A flight controller has to sit on a sheet-metal rack in a drone without screws, and come off again for service. Find what goes between them.

The controller's base is 44 × 84 mm, and it weighs 50 g. The rack's floor is flat for 46.8 mm between its side bends. Taking the controller's centre as zero, the radio begins 50 mm ahead of it and the satellite receiver's stand 67 mm behind. Under the controller the floor has two lengthwise slots, 18 × 40 mm, centred 24 mm ahead and behind.

Double-sided tape is available for both faces. The rotors shake the rack at about 52 Hz, and landings reach 3 g. It stays dry under a canopy. We build 100 drones a year.

At 3 g the controller pulls with only 1.5 N, so tape on a soft pad is enough and no bracket is needed. The pad is cut by laser from 3 mm foam sheet, which needs no die for a hundred pieces.

It is 44 mm wide like the controller, which leaves 1.4 mm to the bend on each side, so it lies flat. At 80 mm it stops 2 mm short of the controller at both ends, where a blade can start to peel the unit off. With the rack's slots deducted, more than 2,000 mm² of tape still holds. The corners are rounded to 4 mm.

The part in FreeCAD (millimetres):

```python
"""Controller pad."""

import FreeCAD as App
import Part
from FreeCAD import Vector

FLIGHT_CONTROLLER = (44, 84, 14)
PAD_T = 3


def slab(xs, ys, zs, radius=0):
    box = Part.makeBox(xs[1] - xs[0], ys[1] - ys[0], abs(zs[1] - zs[0]),
                       Vector(xs[0], ys[0], min(zs)))
    if radius:
        # the four upright edges
        corners = [e for e in box.Edges if e.BoundBox.ZLength > e.Length / 2]
        box = box.makeFillet(radius, corners)
    return box


def span(width, middle=0):
    return (middle - width / 2, middle + width / 2)


pad = slab(span(FLIGHT_CONTROLLER[0]), span(FLIGHT_CONTROLLER[1] - 4), (0, PAD_T), 4)

result = pad
Part.show(result)
```
